We need 10 rails a year, two per instrument, to clamp a stereo pair from both sides. Ideally one design serves either side.

Take the midpoint of the pair as datum, with z = 0 at the cameras' front faces. The cameras are 60 x 40 x 25 mm, centred at x = ±60, and have M3 threads in their sides at x = ±52 and ±68, z = 5, 6.8 mm deep. Between them stands a column, 32 mm wide and also 40 mm thick, with its top at z = 14, the top corners rounded to a 4 mm radius, and M3 threads at x = ±12, z = 5. The rails must set the 120 mm spacing and keep both cameras square; the screws have clearance and can't do it. The hull's lid is at z = 42.

Customers bolt on other sensors later, so leave them fixing points. Loads are handling and cable pull only, in dry air.

Since screws can't locate, the inner face has to. I mill each rail, 172 x 40 x 6 mm, from thicker 6061-T6 flat bar, then turn it over to cut 3 mm high stops on the camera side.

A saddle, 60 mm long, sits on top of the column with 0.1 mm play across it. Its two ends stop the cameras' inner ends, so the baseline is 60 + 2 x 30 = 120 mm. Four pads touch the cameras' backs at z = 25 and hold them square.

Two rows of twenty counterbored M3 holes run at 8 mm pitch. That pitch lands on all six threads in use, and the whole upper row stays free for other sensors. The counterbores, 3.2 mm deep, sink the cap heads and let an M3 x 8 screw reach 5.2 mm into the camera. Everything is symmetrical about the middle, so the same rail turned half round fits the other side. At 40 mm high it clears the lid by 2 mm.

CAD program (CadQuery, mm):

```python
"""Stereo rail. Its saddle and pads set both cameras square and at the baseline; the screws, in six of its holes, only clamp.

Drawn lying flat, outer side up: x runs along the pair from its midpoint, y = 0 is the brief's z = 20, and z = 0 is the face against the cameras."""

import cadquery as cq

EDGE = 0.5  # chamfer round both faces and the stops
DECK = 10
PANE_T = 8
PANE_GAP = 0.1
BASELINE = 120
CAMERA_L = 60
CAMERA_H = 25
MOUNT_RING_H = 5
LENS_L = 41
LENS_GAP = 2  # from the lens to the underside of the hull's floor
RAIL_L, RAIL_H, RAIL_T, RAIL_PITCH, RAIL_HOLES, RAIL_ROW, RAIL_BORE_D, RAIL_BORE_DEEP = 172, 40, 6, 8, 20, 5, 6.5, 3.2
SPARE_D, SPARE_XS, SPARE_Y, SPARE_COLUMN_X, SPARE_PITCH = 2.5, (50, 62), 9, 34, 5  # the rail's small holes
SEAT_H, SEAT_W, SEAT_R, SEAT_L, SEAT_XS = 3, 5, 1, 8, (42, 76)  # pads on the rail that a camera's back lies against
SADDLE_LEG, SADDLE_R, SADDLE_PLAY = 4, 3.5, 0.1  # the rail's saddle sits on the column, and its ends stop the cameras
COLUMN_L = 32
COLUMN_H = 52
M3 = 3
M4 = 4
CLEARANCE = {M3: 3.4, M4: 4.5}
TUB_Z = PANE_T + PANE_GAP
DECK_Z = TUB_Z + DECK
CAMERA_Z = TUB_Z + LENS_GAP + LENS_L + MOUNT_RING_H
UP = (True, True, False)


def row(count, pitch):
    return [(k - (count - 1) / 2) * pitch for k in range(count)]


def grid(xs, ys, at=(0, 0)):
    return [(at[0] + x, at[1] + y) for x in xs for y in ys]


RAIL_BORES = grid(row(RAIL_HOLES, RAIL_PITCH), row(2, RAIL_H - 2 * RAIL_ROW))
RAIL_SPARES = grid([side * x for x in SPARE_XS for side in (-1, 1)], row(2, 2 * SPARE_Y)) + grid(row(2, 2 * SPARE_COLUMN_X), row(5, SPARE_PITCH))
RAIL_SEATS = grid([side * x for x in SEAT_XS for side in (-1, 1)], [CAMERA_H - RAIL_H / 2 + SEAT_W / 2])
SADDLE_L, SADDLE_GAP, SADDLE_Y = BASELINE - CAMERA_L, COLUMN_L + SADDLE_PLAY, DECK_Z + COLUMN_H - CAMERA_Z - RAIL_H / 2

rail = (
    cq.Workplane("XY")
    .box(RAIL_L, RAIL_H, RAIL_T, centered=UP)
    .faces("|Z")
    .edges()
    .chamfer(EDGE)
    .faces(">Z")
    .workplane(origin=(0, 0, RAIL_T))
    .pushPoints(RAIL_BORES)
    .cboreHole(CLEARANCE[M3], RAIL_BORE_D, RAIL_BORE_DEEP)
    .pushPoints(RAIL_SPARES)
    .hole(SPARE_D)
)

pads = cq.Workplane("XY", origin=(0, 0, -SEAT_H))
column = (
    pads.center(0, SADDLE_Y - COLUMN_H / 2)
    .box(SADDLE_GAP, COLUMN_H, SEAT_H, centered=UP)
    .edges("|Z")
    .fillet(SADDLE_R)
)
saddle = (
    pads.center(0, SADDLE_Y + (SEAT_W - SADDLE_LEG) / 2)
    .box(SADDLE_L, SADDLE_LEG + SEAT_W, SEAT_H, centered=UP)
    .cut(column)
)
seats = (
    pads.pushPoints(RAIL_SEATS)
    .box(SEAT_L, SEAT_W, SEAT_H, centered=UP)
    .edges("|Z")
    .fillet(SEAT_R)
)

result = rail.union(saddle).union(seats).faces("<Z").edges().chamfer(EDGE)
```
